Twin wheels run on either side of an arm in a robot's track. This part joins the two wheels and turns with them. All distances are from the middle plane, the same on both sides.

- Bearings: two 6202 (15 mm bore, 35 mm outside), from 13 to 24 mm. Their inner rings turn with this part and must sit tight. Between them the arm has a 30 mm bore.
- Wheels: 12 mm bore, from 24 to 43 mm. Each must be pressed against its bearing's inner ring by a cap and an M6 screw, and come off by hand.
- Load: 2.2 kN in a landing, centred 30.5 mm out, and possibly all on one wheel.
- About 200 rpm, in mud and water.
- 800 a year.

The worst case is a landing on one wheel. At the step down to 12 mm, the bending is 2,200 N x 6.7 mm = 14.7 Nm, or 88 MPa. That is modest enough for 303 stainless, which turns well and needs no plating on its fits.

The axle is the same at both ends, so one turning program does each end in a collet. A 19 mm collar, 26 mm long, sets the bearings apart. The seats are ground to 15.01 mm for a tight ring, and the ends are 11.97 mm, so the wheels slide on.

Two small differences in length make the clamping work. The seat stops 0.2 mm short of the bearing's outer face, so the wheel meets the ring and not the axle. The axle ends at 42.5 mm, 0.5 mm inside the wheel, so the cap presses on the wheel. Each end has an M6 thread 15 mm deep.

The part in CadQuery (millimetres):

```python
"""Axle."""

import cadquery as cq

PITCH = {3: 0.5, 4: 0.7, 5: 0.8, 6: 1, 8: 1.25, 10: 1.5}  # ISO 261 coarse
TAP_DRILL = {3: 2.5, 4: 3.3, 5: 4.2, 6: 5, 8: 6.8, 10: 8.5}
twin_w = 86
wheel_bearing = (15, 35, 11)
journal_tight = 0.01
hub_w = 48
axle_collar_d = 19
axle_collar = hub_w / 2 - wheel_bearing[2]
journal_thread = 15
axle_half, axle_seat, axle_step = twin_w / 2 - 0.5, wheel_bearing[0] + journal_tight, hub_w / 2 - 0.2
axle_steps = [(11.97, axle_half, 0.5), (axle_seat, axle_step, 0.5), (axle_collar_d, axle_collar, 0.3)]


def drill_depth(size, depth):
    return depth + 3 * PITCH[size]


def tapped(size, depth):
    """A blind tapped hole, down from the origin."""
    deep, core = drill_depth(size, depth), TAP_DRILL[size]
    return (
        cq.Workplane("XZ")
        .polyline([
            (0, 0),
            (size / 2, 0),
            (size / 2, -depth),
            (core / 2, -depth),
            (core / 2, -deep),
            (0, -deep - 0.18 * core),
        ])
        .close()
        .revolve(360, (0, 0, 0), (0, 1, 0))
    )


axle = cq.Workplane("XY")
for diameter, half, chamfer in axle_steps:
    step = cq.Workplane("XY").cylinder(2 * half, diameter / 2).edges("%CIRCLE").chamfer(chamfer)
    axle = axle.union(step)

hole = tapped(6, journal_thread).translate((0, 0, axle_half))
result = axle.cut(hole).cut(hole.mirror("XY"))
```
